A drone's 6 kg payload hangs from a 1.5 mm hub plate at four points, each a 12 mm hole with a rubber bush in two halves that stand 15 mm above and below the plate and have an 8 mm bore. Design the link through the bush: an M4 screw with a 16 mm washer closes it above, and another M4 screw holds the 3 mm payload plate below. It must let both screws be done up hard without crushing the rubber, and carry its share of a 3 g landing; 400 a year.

Screws that must be tight and rubber that must stay soft call for a solid distance piece. The hanger is a plain rod, 8 mm across to fill the bush's bore, and 15 + 1.5 + 15 = 31.5 mm long. Washer and payload plate stop on its ends, so the rubber keeps its height however hard the screws are turned.

Both ends are tapped M4, 12 mm deep. With the drill's run-out that leaves about 4 mm solid in the middle, so two blind threads fit in the length.

At 3 g, with the payload centred, each rod carries 6 × 9.81 × 3 / 4 = 44 N. Round a 4 mm thread that is 44 / 38 = 1.2 MPa. The screws load it far more: done up to 2 N m, an M4 pulls with about 2 / (0.2 × 0.004) = 2500 N and presses the rod's end with 2500 / 38 = 66 MPa. 6061-T6 yields at about 275 MPa, so it bears both, and it is chosen over steel for its mass. It is turned from 8 mm bar, faced to length and tapped from each end.

CAD program (CadQuery, mm):

```python
"""Payload hanger. Runs through both halves of a rubber bush: the rubber is only squeezed, and the 16 mm washer can't pass the hub plate's 12 mm hole."""

import cadquery as cq

PITCH = {2.5: 0.45, 3: 0.5, 4: 0.7, 5: 0.8, 6: 1}
PLATE_T = 1.5
SPACER_D = 8
SPACER_THREAD = 12
ISOLATOR_H = 15
HANGER_L = 2 * ISOLATOR_H + PLATE_T


def drilled_depth(d, thread):
    return thread + 2.5 * PITCH[d]


def tapped(body, face, d, depth):
    return (
        body.faces(face)
        .workplane(origin=(0, 0, 0))
        .cboreHole(d - PITCH[d], d, depth, drilled_depth(d, depth))
    )


length = HANGER_L

rod = cq.Workplane("XY").circle(SPACER_D / 2).extrude(length)
rod = tapped(rod, "<Z", 4, SPACER_THREAD)
rod = tapped(rod, ">Z", 4, SPACER_THREAD)

result = rod
```
